Four screws hold the handle of a small boat, each at the bottom of a round hole in the handle's foot. Open holes collect water and grit and look unfinished.

Close each hole with a part that:

- fits a hole 11 mm across at the floor, opening by 0.6 degrees a side, and about 5 mm deep on its axis, but from 3 to 6.5 mm round its rim, as the handle's top slopes;
- clears the screw's pan head, 8 mm across and 3.1 mm high, in the middle of the floor;
- goes in by thumb, stays in when the boat is carried and shaken, and can be pulled out to reach the screw;
- stands sun, rain and fresh water.

There is free space above the handle. Need: 8,000 a year.

A soft plug that holds by its own squeeze needs no thread or glue, so I mould it in TPE.

It is 11.4 mm across at the rim and 11.2 mm at the top. The hole widens upward, so the squeeze is greatest at the floor, 0.4 mm. The taper is slight enough for friction to hold the plug.

The inside is hollow, 9 mm across at the mouth, 8.8 mm at its top and 6.4 mm deep, to take the screw's head. The hole squeezes the rim from 11.4 to 11 mm, which closes the mouth to about 8.5 mm. That clears the head, 8 mm across, even on a screw that sits 0.2 mm off centre; a mouth of 8.4 mm would close to about 7.9 mm and foul it. The hollow also leaves a wall of about 1.2 mm, which gives under a thumb where a solid plug would be stiff.

At 8 mm high, it stands about 3 mm out of the hole on its axis, 1.5 mm on the slope's high side and 5 mm on its low side, enough to grip for removal. The top edge is rounded to 1.8 mm. A plain cup like this leaves a simple two-plate mould, parted at the rim.

The model, in build123d:

```python
"""Screw cap."""

from build123d import *

CAP_D = 11


def turned(points):
    """A solid of revolution about z through (radius, z) points."""
    with BuildPart() as part:
        with BuildSketch(Plane.XZ):
            Polygon(*points, align=None)
        revolve(axis=Axis.Z)
    return part.part


CAP_H = 8

with BuildPart() as cap:
    # Pressed in, the mouth closes from 9 to about 8.5, and clears the screw's head of 8
    add(turned([(4.5, 0), (CAP_D / 2 + 0.2, 0), (CAP_D / 2 + 0.1, CAP_H), (0, CAP_H), (0, CAP_H - 1.6), (4.4, CAP_H - 1.6)]))
    fillet(cap.edges().filter_by(GeomType.CIRCLE).sort_by(Axis.Z)[-1], 1.8)

result = cap.part
```
